Two folded covers of 1.52 aluminium sheet meet at a seam, y 167 to 167.4. We need the part that stays inside the front cover and carries the rear cover's front edge. The rear cover slides on from behind and comes off for service.

Datum: bench, middle plane, y rearward from the table axis.

- Both covers: 269.96 wide inside, deck underside at z 124.48.
- The rear cover needs 0.3 of play at the top and each side, for paint and bend scatter.
- M4 screws hold its sides at y 175, z 39 and 99.
- The base plate reaches x ±134.68, up to z 26.7.
- Two moving legs pass through the deck. Their outer faces are at x ±35.53, and they come forward to y 177.
- A post up to z 122 starts at y 155.3, within x ±24.

People rest their hands on the deck. Yearly need: 50.

The strap has to lie tight in one cover and loose in the other. It is a channel of 1.52 sheet, laser cut and bent from the covers' kind of metal, so that it can be spot welded to the front one.

Its band, y 140 to 154, fits the front cover's inside and ends 1.3 before the post. Four tongues run on to y 183, which puts 15.6 of them under the rear cover. Between y 158 and 166, just ahead of the seam, each tongue steps inward by the 0.3 of play.

A step can't be pressed across a bent corner, so the tongues stop 8 short of the corners. The top ones begin at x ±37.5, 2 outside the legs, which would otherwise strike them at y 183.

The sides end at z 30. Lower down, their thickness would run into the base plate.

An M4 thread would get only 1.52 / 0.7 = 2.2 turns in this sheet, so the side tongues have 5.4 holes for clinch nuts.

The model, in build123d:

```python
"""Seam strap."""

from math import radians, tan
from build123d import *

UP = (0, 0, 1)
AFT = (0, 1, 0)
RIGHT = (1, 0, 0)
LEFT = (-1, 0, 0)
SIDES = (-1, 1)
SHEET = 1.52
BEND_R = 1.6
WIDTH = 273
SKIRT = 15
DECK = 126
HALF = WIDTH / 2
INNER = HALF - SHEET
COVER_PLAY = 0.3  # a side between the covers and what they go over, for the powder and the bends' scatter
BASE_HALF = INNER - COVER_PLAY
SEAM_SCREW_Y, SEAM_SCREW_Z = 175, (39, 99)
STRAP_FROM, STRAP_TO, STRAP_FOOT, CLINCH_HOLE = 140, 183, 30, 5.4
STRAP_ROOT, STRAP_JOGGLE, STRAP_CORNER = 154, (158, 166), 8  # where its tongues begin, their two bends, and the notch at each corner
STRIP_W = 50
SLOT_W = 11.5
SLOT_OUT = STRIP_W / 2 + SLOT_W
HANGING = (Align.CENTER, Align.CENTER, Align.MAX)


def at(x=0, y=0, z=0, way=UP, turn=0):
    """A place whose z axis points along way, turned about that axis."""
    x_dir = RIGHT if not way[0] else AFT if not way[1] else UP
    return Location(Plane((x, y, z), x_dir, way)) * Rot(0, 0, turn)


def drilled(d, depth, mouths, out=UP, point=False):
    """Holes from mouths on a face that looks along out; point: they end in the drill's cone."""
    with Locations(*[at(*m, out) for m in mouths]):
        Cylinder(d / 2, depth, align=HANGING, mode=Mode.SUBTRACT)
        if point:
            with Locations((0, 0, -depth)):
                Cone(0, d / 2, d / 2 / tan(radians(59)), align=HANGING, mode=Mode.SUBTRACT)


def outline(corners, plane=Plane.XY):
    """A sketch through corners (u, v) or (u, v, radius)."""
    points = [c[:2] for c in corners]
    if sum(a[0] * b[1] - a[1] * b[0] for a, b in zip(points, points[1:] + points[:1])) < 0:
        points.reverse()
    with BuildSketch() as sketch:
        Polygon(*points, align=None)
        for u, v, radius in (c for c in corners if len(c) > 2):
            fillet(sketch.vertices().sort_by_distance((u, v, 0))[0], radius)
    return plane * sketch.sketch


def folded(line, plane, radius=BEND_R, thickness=SHEET):
    """The section of a bent sheet; line runs along one face, and the metal lies to its left."""
    points = [Vector(*p) for p in line]
    ways = [(b - a).normalized() for a, b in zip(points, points[1:])]
    near, far = [], []
    for p, a, b in zip(points, ways[:1] + ways, ways + ways[-1:]):
        q = p + Vector(-a.Y - b.Y, a.X + b.X) * (thickness / (1 + a.dot(b)))
        turn = a.cross(b).Z
        radii = [(), ()] if abs(turn) < 1e-6 else [(radius + thickness,), (radius,)][:: 1 if turn > 0 else -1]
        near.append((p.X, p.Y, *radii[0]))
        far.append((q.X, q.Y, *radii[1]))
    return outline(near + far[::-1], plane)


def across(y):
    """The plane at y on which u is x and v is z."""
    return Plane.XZ.offset(-y)


def cover_section(y, half=HALF, top=DECK, foot=SKIRT, radius=BEND_R):
    return folded([(half, foot), (half, top), (-half, top), (-half, foot)], across(y), radius)


# Origin: the product's. Spot welded into the front cover; its joggled tongues carry the rear cover's front edge, clear of the corners
top, slot = DECK - SHEET, SLOT_OUT + 1
tongue = [(STRAP_ROOT, 0), (STRAP_JOGGLE[0], 0), (STRAP_JOGGLE[1], COVER_PLAY), (STRAP_TO, COVER_PLAY)]
with BuildPart() as strap:
    extrude(cover_section(STRAP_FROM, INNER, top, STRAP_FOOT), STRAP_ROOT - STRAP_FROM, AFT)
    for s in SIDES:
        extrude(folded(tongue, Plane((s * slot, 0, top), AFT, LEFT)), INNER - STRAP_CORNER - slot, (s, 0, 0))
        extrude(folded(tongue, Plane((s * INNER, 0, STRAP_FOOT), AFT, (0, 0, s))), top - STRAP_CORNER - STRAP_FOOT, UP)
        drilled(CLINCH_HOLE, SHEET, [(s * BASE_HALF, SEAM_SCREW_Y, z) for z in SEAM_SCREW_Z], (s, 0, 0))

result = strap.part
```
